The air end of a rotary feedthrough needs a screwed-in closure that backs up the bearing spring. It comes out at each overhaul.

Datum: its seat in the housing, z = 0, positive toward the air, in mm.
- Housing: seat from 48.5 diameter outward; thread M52 x 1 from z = 2 to 6.9, where the body ends.
- Wave washer: 46.6 outside, 39.2 inside, between z = -2.2 and 0, pushing 90 N. It needs centring.
- Shim: 46.8 outside, 37 inside, face at z = -2.2. Under outward thrust it may move 0.1, then must be stopped.
- Turning sleeve: 29.8 diameter, right through.
- A turning collar starts at z = 9.9.

Outward thrust totals 300 N, of which the shim's stop takes about 205 N. The part stands in air at up to 90 °C. Quantity: 300 a year.

This part stands in air, so free-cutting 303 is acceptable and makes the fine thread easy to turn. Thread, seating face and stop are cut in one chucking, which keeps them square to each other.

The threaded disc is 6.9 thick and ends flush with the body. It tightens against the housing's seat, so the spring's height does not depend on torque.

A spigot 39 in diameter centres the wave washer with 0.1 all round. It is 2.1 long and so leaves 0.1 to the shim. It overlaps the shim from 37 to 38.4 diameter, about 83 mm², and 205 N there makes 2.5 MPa.

The bore of 31 clears the sleeve by 0.6. Six holes, 4 in diameter and 3 deep on a circle of 42, take a pin spanner without standing out toward the collar.

CAD program (OpenSCAD, mm):

```openscad
// Retainer.

$fn = 96;

BREAK = 0.3;
BODY_L = 68.5;
MOUTH_D = 31;  // round the sleeve, at both ends
END_WALL = 3;
RECESS_H = 2.5;
THREAD_D = 52;
THREAD_EDGE = 0.7;
BEARING_W = 9;
SPACER_T = 2;
POLE_L = 11;
POLE_PLAY = 0.4;  // end play of spacers, poles and magnet, so that no bearing load crosses the magnet
MAGNET_L = 8;
WAVE_H = 2.2;  // as fitted; it is 3.94 high when free, and so preloads both bearings with 90 N
SHIM_T = 1.5;
PIN_CIRCLE = 42;
PIN_D = 4;
PINS = 6;
PIN_H = 3;
SPIGOT_D = 39;  // centres the wave washer, and stops the shim when thrust overcomes the preload
STOP_GAP = 0.1;
SEAT_Z = END_WALL + RECESS_H;
SEAL_L = 2 * SPACER_T + 2 * POLE_L + MAGNET_L + POLE_PLAY;
SEAL_FROM = SEAT_Z + BEARING_W;
SEAL_TO = SEAL_FROM + SEAL_L;
SHIM_Z = SEAL_TO + BEARING_W;
RETAINER_Z = SHIM_Z + SHIM_T + WAVE_H;
RETAINER_T = BODY_L - RETAINER_Z;
SPIGOT_L = WAVE_H - STOP_GAP;
eps = 0.01;

// Half section of the ring and its spigot, as (radius, z).
module section() {
    polygon([
        [MOUTH_D / 2, -SPIGOT_L],
        [SPIGOT_D / 2 - BREAK, -SPIGOT_L],
        [SPIGOT_D / 2, -SPIGOT_L + BREAK],
        [SPIGOT_D / 2, 0],
        [THREAD_D / 2 - THREAD_EDGE, 0],
        [THREAD_D / 2, THREAD_EDGE],
        [THREAD_D / 2, RETAINER_T - THREAD_EDGE],
        [THREAD_D / 2 - THREAD_EDGE, RETAINER_T],
        [MOUTH_D / 2 + BREAK, RETAINER_T],
        [MOUTH_D / 2, RETAINER_T - BREAK]
    ]);
}

module retainer() {
    difference() {
        rotate_extrude() section();
        for (i = [0 : PINS - 1])
            rotate([0, 0, i * 360 / PINS])
                translate([PIN_CIRCLE / 2, 0, RETAINER_T - PIN_H])
                    cylinder(d = PIN_D, h = PIN_H + eps);  // for a pin spanner
    }
}

retainer();
```
